For stowing a hand seamer we need a catch plate that holds two pins apart against the return spring. One per tool, 20,000 a year.

It turns on a bush 6.25 mm in diameter; take its axis as datum. A stud, 5.5 mm in diameter, stands 29 mm straight below when the tool is stowed, and the spring pulls it toward the bush with about 41 N. When the user squeezes, the stud moves 1.3 mm further away, and the thumb must then be able to swing the plate forward and clear.

Between the bush's flange and the retaining nut there is 2.7 mm, of which a wave washer takes 0.7 mm. The swing ends against a nut, 10 mm across flats, about 22 mm forward and 15 mm below. Behind the plate is a round ear, 8.5 mm in radius, centred 11 mm back and 14.5 mm below; it stands 1.1 mm proud of the bush's flange, and so 0.4 mm into the plate's thickness. The user may be wearing gloves. The plate must not come off the stud by itself in a pouch.

The plate works as a strut, so a notch in its lower end sits on the stud and the spring keeps it seated. The roof of the notch is 26.2 mm below the axis, 0.05 mm above the stud.

A long horn in front stops the plate when it swings home. A short horn behind reaches 0.75 mm past the roof and blocks the way out. The 1.3 mm of squeeze moves the stud clear of it with about 0.4 mm to spare.

It is 2 mm C45, which fills the space left by the washer, made in a progressive die, hardened and nickel plated. The pivot hole is 6.4 mm. The front edge is waisted, so the plate swings further before it meets the nut. The rear edge is hollowed and, when stowed, clears the ear by about 0.6 mm. A tab, 6 mm wide and bent up to 7.5 mm from the back face, gives a gloved thumb something to push.

CAD program (CadQuery, mm):

```python
"""Latch. A strut between the bush and the stud; the short horn of its notch keeps it on the stud."""

import cadquery as cq

TAB = cq.Vector(-11, -14.5)  # y is half the drop from the bush to the stud; x is not used here
SIDE_PLAY = 0.1  # of the notch, over the stud's diameter
STUD_D = 5.5
WAVE_ID = 6.4
LATCH_SHEET, LATCH_HOLE, LATCH_BEND_R = 2, WAVE_ID, 3
THUMB_X, THUMB_Y, THUMB_WIDTH, THUMB_HIGH = -7, -15, 6, 7.5  # inner face and middle of the thumb tab
WAIST, HORN = -3.7, -3  # front edge, and inner edge of the long horn
SEAT = 2 * TAB.y + (STUD_D + SIDE_PLAY) / 2  # roof of the notch
HOOK = 0.75  # how far the short horn reaches round the stud
LATCH_TOP, LATCH_TIP = 5.5, -32.5
LATCH_FRONT = [(-5.5, LATCH_TOP, 5), (-6.8, -9, 1.5), (WAIST, -9.5, 1), (WAIST, -24.2, 5), (-5.5, -27.2, 3), (-5.5, LATCH_TIP, 1)]
LATCH_REAR = [(HORN, LATCH_TIP, 1), (HORN, SEAT, STUD_D / 2), (1.2, SEAT, 2.5), (2, SEAT - HOOK, 0), (4.8, -26.9, 1), (1, -21.5, 5), (2.2, -11, 12), (8.5, LATCH_TOP, 1.5)]


def rounded(corners):
    """A sketch through corners (x, y, radius)."""
    points = [corner[:2] for corner in corners]
    sketch = cq.Sketch().polygon(points + points[:1])
    for x, y, radius in corners:
        if radius:
            sketch.vertices(cq.selectors.NearestToPointSelector((x, y, 0))).fillet(radius).reset()
    return sketch


latch = (
    cq.Workplane("XY")
    .placeSketch(rounded(LATCH_FRONT + LATCH_REAR).circle(LATCH_HOLE / 2, mode="s"))
    .extrude(LATCH_SHEET)
)

# thumb tab
outer = THUMB_X - LATCH_SHEET
thumb = (
    cq.Workplane("XZ", origin=(0, THUMB_Y, 0))
    .placeSketch(rounded([(0, 0, 0), (0, LATCH_SHEET, 0), (THUMB_X, LATCH_SHEET, LATCH_BEND_R), (THUMB_X, THUMB_HIGH, 0), (outer, THUMB_HIGH, 0), (outer, 0, LATCH_BEND_R + LATCH_SHEET)]))
    .extrude(THUMB_WIDTH / 2, both=True)
)

result = latch.union(thumb).edges("|X").edges(">Z").fillet(LATCH_SHEET)
```
